- Foot of the hinge for a robot's hood, on top of a plastic water tank that must not carry the hinge's moment alone.
- Datum: the tank's flat top on the robot's centre line; y back from the robot's middle, z up.
- The flat runs from about y 320 to 365. M6 inserts in it at (±15, 355) and (±40, 355).
- In front of the tank's inner edge, two M8 rods at (±50, 287) rise from the chassis.
- Two upright steel ears, 5 mm thick, inner faces at x ±65.5, stand on this piece from y 298 to 377 and carry the hinge pin at y 356, z 20. In front of that they hang down beside this piece, from y 271 on and to z -15. The left one carries the foot of the hood's gas spring there, at y 282, z -4, and the nut of its bolt reaches in to x 60.
- Just lifted from shut, the hood's weight tips the hinge forward with up to 42 N m. Open at 90 degrees, the heels of its arms, at x 59 to 64, land on this piece between y 344 and 378.
- Splash water. 1,000 a year.

Plastic creeps, so the moment has to reach the steel below. A flat plate does it. Four M6 screws hold it to the tank, and a tongue reaches forward over the tank's edge to the two rods. With 68 mm between screws and rods, 42 N m puts 42,000 / 68 = 620 N on the pair, which the chassis takes.

The plate is 5 mm S235, laser-cut, welded to the ears and powder-coated. The ears stiffen it nearly to the neck, so the bare tongue has a lever of only 12 mm: 620 × 12 on a section 118 × 5 mm gives 15 MPa.

Behind the neck it widens to 151 mm, which leaves 5 mm outside each ear for the weld. The back edge lies at y 380, past the flat of the tank, because the arms' heels land as far back as 378 and must meet steel.

CAD program (CadQuery, mm):

```python
"""Hinge base. Here z counts from the floor: the tank's flat top, the brief's datum, lies at z = 860."""

import cadquery as cq

SIDES = (-1, 1)  # right, left
CLEAR = {3: 3.4, 4: 4.5, 5: 5.5, 6: 6.6, 8: 9}  # clearance holes, ISO 273


def both(points):
    """The points on the left and their mirror images on the right."""
    return [(side * p[0], *p[1:]) for p in points for side in SIDES]


HUMP_Z = 860
HINGE_FEET = both([(15, 355), (40, 355)])
HINGE_Y = 356
STAYS = both([(50, 287)])
PLATE = 5
FORK_X = 65.5

STRUT_FOOT = (282, 856)
HINGE_ENDS = (STAYS[0][1] - 10, HINGE_Y + 24)
HINGE_NECK = STRUT_FOOT[0] + 17

x, tongue, (front, back) = FORK_X + PLATE + 5, STAYS[1][0] + 9, HINGE_ENDS
neck = cq.selectors.BoxSelector(
    (-tongue - 1, HINGE_NECK - 1, HUMP_Z), (tongue + 1, HINGE_NECK + 1, HUMP_Z + PLATE)
)

base = (
    cq.Workplane("XY", origin=(0, 0, HUMP_Z))
    .polyline([
        (tongue, front), (tongue, HINGE_NECK), (x, HINGE_NECK), (x, back),
        (-x, back), (-x, HINGE_NECK), (-tongue, HINGE_NECK), (-tongue, front),
    ])
    .close()
    .extrude(PLATE)
    .edges("|Z").edges(neck).fillet(3)
    .edges("|Z").edges(">Y").fillet(3)
    .edges("|Z").edges("<Y").fillet(5)
    .faces(">Z").workplane(origin=(0, 0, 0))
    .pushPoints(HINGE_FEET).hole(CLEAR[6])
    .faces(">Z").workplane(origin=(0, 0, 0))
    .pushPoints(STAYS).hole(CLEAR[8])
)

result = base
```
